A suspension arm of 3 mm steel, with a reamed 9 mm hole, must swing through 38 degrees on a fixed stainless sleeve 6.92 mm across and 10 mm long, which is clamped between two plates. The part asked for is the bearing between them: it alone keeps the arm square and midway between the plates, so that the wheel 23.5 mm away runs true. The pivot takes up to 330 N when the arm hits its stop, in water and grit and without regular greasing. The yearly need is 3,600.

Because nothing else guides the arm, the bearing fills almost the whole gap: 9.7 mm long, which leaves 0.3 mm of end play. Once the bore has worn in, the 330 N spreads over 7 x 9.7 mm, or 5 MPa. In a new bush the narrower 3 mm within the arm carry it, at about 16 MPa. Phosphor bronze bears both with little grease.

It is turned with a collar 11 mm across and 3.35 mm long. The arm is pressed up to the collar, and 3.35 mm of the bush stands out beyond it, so the arm sits in the middle.

The pressed part is 9.06 mm, 0.06 mm larger than its hole. Within the arm's 3 mm, that closes the 7 mm bore by about 0.045 mm and leaves some 0.035 mm of play on the sleeve. Towards the ends of the bush the bore stays near 7 mm, with up to 0.08 mm of play. Over 9.7 mm of length, such play lets the wheel lean by up to 0.2 mm.

CAD program (build123d, mm):

```python
"""Arm bush."""

from build123d import *

EDGE = 0.3  # lead-in on turned pieces
PLATE = 3
BUSH_BORE = 7
BUSH_D = 9
BUSH_FLANGE = 11
BUSH_LENGTH = 9.7
BUSH_PRESS = 0.06  # closes the bore by 0.045 within the arm
UP = (Align.CENTER, Align.CENTER, Align.MIN)


def end_edges(part):
    rounds = part.edges().filter_by(GeomType.CIRCLE).group_by(Axis.Z)
    return rounds[0] + rounds[-1]


collar_d = BUSH_FLANGE
collar = (BUSH_LENGTH - PLATE) / 2
spigot_d = BUSH_D + BUSH_PRESS
spigot = (BUSH_LENGTH + PLATE) / 2
bore = BUSH_BORE

with BuildPart() as bush:
    Cylinder(collar_d / 2, collar, align=UP)
    Cylinder(spigot_d / 2, collar + spigot, align=UP)
    chamfer(end_edges(bush.part), EDGE)
    Hole(bore / 2)

result = bush.part
```
